- In a toggle latch, this pin joins a lever to its adjustable link and lets the two turn against each other.
- Lever: two cheeks with 7.5 mm bores in line, 6.4 mm apart and 19 mm over their outsides.
- Link: a stud with an M4 x 0.7 thread, square to the pin, through the middle of the gap.
- Turning the stud sets the latch. The setting must then hold against vibration, and be reached from the top end of the bore.
- Motion: about 140 to 150° at each opening.
- Load: an estimated 3.7 kN along the stud.
- Outdoors; 600 a year.

This pin is also the link's nut, and the thread takes away most of its middle. The cheeks hold it from 3.2 to 9.5 mm either side of centre. With the reaction taken at the middle of each cheek, half the load, 1.85 kN, acts on an arm of about 5.3 mm. That bends the drilled section, of some 10.4 mm³, to roughly 950 MPa. It is a cautious figure, as the load crowds toward the cheeks' inner edges. I therefore turn it from 420 stainless and harden it to about 50 HRC, where it yields at some 1300 MPa.

The outside is ground to 7.46 mm, which leaves 0.04 mm to turn in its bores. It is 19 mm long, flush with the cheeks, with small chamfers for entry.

The M4 thread crosses the full diameter, nearly two thread diameters of hold. An M3 thread runs down from the top end to meet it; a set screw there presses on the stud once the latch is adjusted. The stud itself keeps the pin from sliding out.

The part in build123d (millimetres):

```python
"""Barrel pin. The link's nut; a set screw in its top locks the link once the latch is set."""

from build123d import *

BARREL_D = 7.46
BARREL_LENGTH = 19
LINK_SCREW_D = 3
LINK_D = 4
PIN_EDGE = 0.3


def outline(corners):
    """A sketch through corners (x, y) or (x, y, radius)."""
    points = [tuple(c[:2]) for c in corners]
    clockwise = sum(a[0] * b[1] - b[0] * a[1] for a, b in zip(points, points[1:] + points[:1])) < 0
    with BuildSketch(mode=Mode.PRIVATE) as shape:
        Polygon(*(points[::-1] if clockwise else points), align=None)
        for x, y, *radius in corners:
            if radius and radius[0]:
                fillet(shape.vertices().sort_by_distance((x, y, 0))[0], radius[0])
    return shape.sketch


def turned_piece(profile):
    """A piece turned about z from its (radius, z) profile."""
    with BuildPart(mode=Mode.PRIVATE) as part:
        revolve(Plane.XZ * outline([(0, profile[0][1]), *profile, (0, profile[-1][1])]), Axis.Z)
    return part.part


def plain_pin(d, length, edge=PIN_EDGE):
    return [(d / 2 - edge, -length / 2), (d / 2, edge - length / 2), (d / 2, length / 2 - edge), (d / 2 - edge, length / 2)]


UP = (Align.CENTER, Align.CENTER, Align.MIN)
BARREL_PROFILE = plain_pin(BARREL_D, BARREL_LENGTH)

with BuildPart() as part:
    add(turned_piece(BARREL_PROFILE))
    with Locations(Plane.YZ):
        Hole(LINK_D / 2)
    Cylinder(LINK_SCREW_D / 2, BARREL_LENGTH / 2, align=UP, mode=Mode.SUBTRACT)

result = part.part
```
